A mapping robot of 1.95 kg, loaded, needs its belly closed between the front and rear motors, and it must ride over 5 mm door strips without catching. The plate lies against the undersides of four square bars, 9.5 mm above the floor, with M2.5 threads facing down at x ±71.2 and y 40 and 96; two inner walls also end at that height, at x ±52 to ±55, and two outer walls stand with their inner faces at x ±88. Motors and leads need the space ahead of y 25 and behind y 105 left open, nothing may hang lower than 6 mm above the floor, and ten plates are needed a year.

There are 3.5 mm between the bars and the lowest permitted level. A 3 mm polycarbonate sheet fits, with its underside at 6.5 mm, but only if no screw head stands below it. I rout the outline and counterbore each hole 5.5 mm wide and 1.5 mm deep. A low M2.5 button head, 1.4 mm high, disappears in that, and 1.5 mm of sheet stays under it.

If the robot gets stuck on a strip, its full 19 N may rest on the middle. Between the inner walls that gives 19 x 104 / 4 = 494 N mm. On a section 67 x 3 mm this is 5 MPa, which polycarbonate bears easily.

The plate is 175 mm wide, with 0.5 mm of play to each outer wall, and runs from y 35 to 102. The corners are rounded to 4 mm.

The model, in CadQuery:

```python
"""Floor plate. Drawn underside up; its screws' heads are sunk, so that nothing catches on a door strip."""

import cadquery as cq

SIDES = (-1, 1)
M25_CLEAR = 2.9
PLATE_T, PLATE_R = 3, 2
INNER_X, OUTER_X = 52, 88  # the inner faces of the two pairs of side plates
FLOOR_FRONT_Y, FLOOR_REAR_Y, FLOOR_PLAY = 35, 102, 0.5  # open under the motors
FLOOR_SINK_D, FLOOR_SINK_DEEP = 5.5, 1.5  # takes an ISO 7380 head
POCKET_DEEP = 0.6
SPACER_L = OUTER_X - INNER_X - PLATE_T + POCKET_DEEP
SPACER_X = OUTER_X - SPACER_L / 2
SPACER_YS = (40, 96)
FLOOR_SCREWS = [(s * SPACER_X, y) for s in SIDES for y in SPACER_YS]

floor = (
    cq.Workplane("XY")
    .center(0, (FLOOR_FRONT_Y + FLOOR_REAR_Y) / 2)
    .rect(2 * (OUTER_X - FLOOR_PLAY), FLOOR_REAR_Y - FLOOR_FRONT_Y)
    .extrude(PLATE_T)
    .edges("|Z")
    .fillet(2 * PLATE_R)
    .faces(">Z")
    .workplane(origin=(0, 0, PLATE_T))
    .pushPoints(FLOOR_SCREWS)
    .cboreHole(M25_CLEAR, FLOOR_SINK_D, FLOOR_SINK_DEEP)
)

result = floor
```
